A panel lifter rides on a forklift's blades in two sleeves. This part is the top of a sleeve. Measure x from the middle of the mouth, along the sleeve.

- Below it lies a folded trough, 1,230 mm long and 220 mm wide, with inner walls 212 mm apart.
- A clamp stirrup round the sleeve has arms 74 mm wide and 10 mm thick at x = 89, flush with the 220 mm width. They must rise to the part's top face.
- An M16 clamp screw passes down at x = 89, on the centre line.
- A post with a 12 mm foot stands on either sleeve, on four M8 × 20 bolts at x = 814 and 868, 48 mm each side of the centre line. The fork must pass beneath them.
- A guide frame stands on top from x = 168 to 763.
- The tip of a 120 mm wide blade pushes up with 12 kN near x = 1,100.
- Outdoor use; 80 a year.

The fork's tip decides the thickness. A stiff blade loads the plate along its two edges, each 46 mm from a trough wall: 6 kN × 46 mm = 276 N·m. Over a strip taken as 200 mm long, 8 mm plate sees about 130 MPa. At 4 mm it would see over 500 and yield, so I use 8 mm S355.

The outline is a plain 1,230 × 220 rectangle, laser cut. At x = 89 each edge has a notch 78 mm long and 11 mm deep, which passes the stirrup's arms with 2 mm at each end and 1 mm inside. An 18 mm hole clears the M16 screw.

The post's four holes are tapped M8 straight into the plate. Its 8 mm is one thread diameter, and a 20 mm bolt through a 12 mm foot ends flush, clear of the fork. Every deck gets these holes, so either sleeve can take the post and there is only one version to stock.

CAD program (FreeCAD, mm):

```python
"""Sleeve deck."""

import FreeCAD as App
import Part
from FreeCAD import Vector

SLEEVE_L = 1230
SLEEVE_W = 220
DECK_T = 8
CLAMP_X, CLAMP_W, CLAMP_PLAY = 89, 74, 2
STIRRUP_T = 10
POST_X = 841
FOOT_HOLES = [(x, y) for x in (-27, 27) for y in (-48, 48)]

deck = Part.makeBox(SLEEVE_L, SLEEVE_W, DECK_T, Vector(0, -SLEEVE_W / 2, 0))

cuts = []
notch_w = CLAMP_W + 2 * CLAMP_PLAY
notch_d = STIRRUP_T + 1
for y in (-SLEEVE_W / 2, SLEEVE_W / 2):
    cuts.append(Part.makeBox(notch_w, 2 * notch_d, DECK_T + 2,
                             Vector(CLAMP_X - notch_w / 2, y - notch_d, -1)))

cuts.append(Part.makeCylinder(9, DECK_T + 2, Vector(CLAMP_X, 0, -1)))
for x, y in FOOT_HOLES:  # M8: the post fits either sleeve
    cuts.append(Part.makeCylinder(4, DECK_T + 2, Vector(POST_X + x, y, -1)))

result = deck.cut(cuts)
Part.show(result)
```
